Two posts carry the rear of a sensor bridge on a toy-brick rover for schools. I need the outer member of each post, at 10,000 a year.

All its joints are on one vertical line, with horizontal axes. Heights are from the lowest:
- 0: the end of a 4.8 mm cross axle, which should slip in freely, as it's gripped elsewhere
- 8 and 24: snap pins to the inner member
- 32: a snap pin that carries the bridge

A spare place at 16 would be useful. The pins are 4.8 mm, with 6.1 x 0.75 collars and lips that catch 7.3 from the joint face. The deck lies 4 mm below height 0. Worst case, a child lifts the loaded rover sideways by the bridge, which puts 5 N across the top joint. It must come apart by hand.

Five places at 8 mm pitch make a straight beam 39.4 mm long, 7.4 wide and 7.8 thick. All five are the same round hole, 4.85 mm with counterbores at both faces. At the bottom, the axle's 4.8 mm tips slip into the round bore without grip, as asked.

The sideways lift bends the beam about the upper joint pin: 5 N x 8 mm = 40 N mm. At that hole the middle 6.2 mm of thickness has 2.55 mm of width left. Its section modulus is 2.55 x 6.2² / 6 = 16 mm³, so the stress is 2.5 MPa. ABS is strong enough many times over.

The thickness therefore follows from the pin's reach, not from the load. Injection moulding, parted at mid-thickness, forms every hole without slides. Pockets 2.9 deep on each face thin the material between holes to a 2 mm web.

CAD program (build123d, mm):

```python
"""Upright, drawn lying flat: heights run along +y from the lowest hole at the origin, the holes lie along z, and z = 0 is mid-thickness."""

import math
from build123d import *

PITCH = 8
HOLE_D = 4.85
CBORE_D, CBORE_DEPTH = 6.2, 0.8
BEAM_W, BEAM_T = 7.4, 7.8
AXLE_D, AXLE_ARM = 4.8, 1.85
GRIP = 0.1  # interference of a round face between moulded flats, which give along their lines of contact
PLAY = 0.2  # between mouldings, and behind a catch
DRAFT = 0.6
BEAM_WALL, BEAM_SPINE, BEAM_RING_D, CORE_DEPTH = 1, 2.2, 7.6, 2.9  # core-outs between the holes
SLOPE = math.tan(math.radians(DRAFT))


def cross_hole():
    """An axle hole where it is tightest: four flats grip the axle's round tips, and its flanks are free."""
    with BuildSketch() as section:
        Rectangle(AXLE_D - GRIP, AXLE_ARM + PLAY / 2)
        Rectangle(AXLE_ARM + PLAY / 2, AXLE_D - GRIP)
    return section.sketch


def pin_hole(length, far_depth=CBORE_DEPTH, waist=None):
    """The room of a brick hole from z = 0 down, counterbored at both ends and drafted both ways from its waist."""
    waist = waist or (length / 2 if far_depth else length)
    bore, seat = HOLE_D / 2, CBORE_D / 2
    near = [(0, 0), (seat + CBORE_DEPTH * SLOPE, 0), (seat, -CBORE_DEPTH), (bore + (waist - CBORE_DEPTH) * SLOPE, -CBORE_DEPTH)]
    middle = [(bore, -waist)] if CBORE_DEPTH < waist < length - far_depth else []
    far = [(bore + (length - far_depth - waist) * SLOPE, far_depth - length)]
    if far_depth:
        far += [(seat, far_depth - length), (seat + far_depth * SLOPE, -length)]
    with BuildPart() as room:
        with BuildSketch(Plane.XZ):
            Polygon(*reversed([*near, *middle, *far, (0, -length)]), align=None)
        revolve(axis=Axis.Z)
    return room.part


path = [(0, 0), (0, 4 * PITCH)]
pin_holes = [(0, k * PITCH) for k in range(5)]
axle_holes = ()
slot = None

legs = [((Vector(a) + Vector(b)) / 2, b) for a, b in zip(path, path[1:])]
slot_ends = ((Vector(slot[0]) + Vector(slot[1])) / 2, slot[1]) if slot else None
with BuildPart() as part:
    with BuildSketch():
        for middle, end in legs:
            SlotCenterPoint(middle, end, BEAM_W)
    extrude(amount=BEAM_T / 2, taper=DRAFT)
    with BuildSketch(Plane.XY.offset(BEAM_T / 2 - CORE_DEPTH)) as cores:
        for middle, end in legs:
            SlotCenterPoint(middle, end, BEAM_W - 2 * BEAM_WALL)
        for middle, end in legs:
            SlotCenterPoint(middle, end, BEAM_SPINE, mode=Mode.SUBTRACT)
        with Locations(*pin_holes, *axle_holes):
            Circle(BEAM_RING_D / 2, mode=Mode.SUBTRACT)
        if slot:
            SlotCenterPoint(*slot_ends, BEAM_RING_D, mode=Mode.SUBTRACT)
        for sliver in cores.faces().filter_by(lambda face: face.area < 0.5):
            add(sliver, mode=Mode.SUBTRACT)
        fillet(cores.vertices(), 0.25)
    extrude(amount=CORE_DEPTH, taper=-DRAFT, mode=Mode.SUBTRACT)
    if slot:
        for size, floor in ((HOLE_D, 0), (CBORE_D, BEAM_T / 2 - CBORE_DEPTH)):
            with BuildSketch(Plane.XY.offset(floor)):
                SlotCenterPoint(*slot_ends, size)
            extrude(amount=BEAM_T / 2, taper=-DRAFT, mode=Mode.SUBTRACT)
    if axle_holes:
        with BuildSketch(), Locations(*axle_holes):
            add(cross_hole())
        extrude(amount=BEAM_T / 2, taper=-DRAFT, mode=Mode.SUBTRACT)
    mirror(about=Plane.XY)
    with Locations(*((x, y, BEAM_T / 2) for x, y in pin_holes)):
        add(pin_hole(BEAM_T), mode=Mode.SUBTRACT)

result = part.part
```
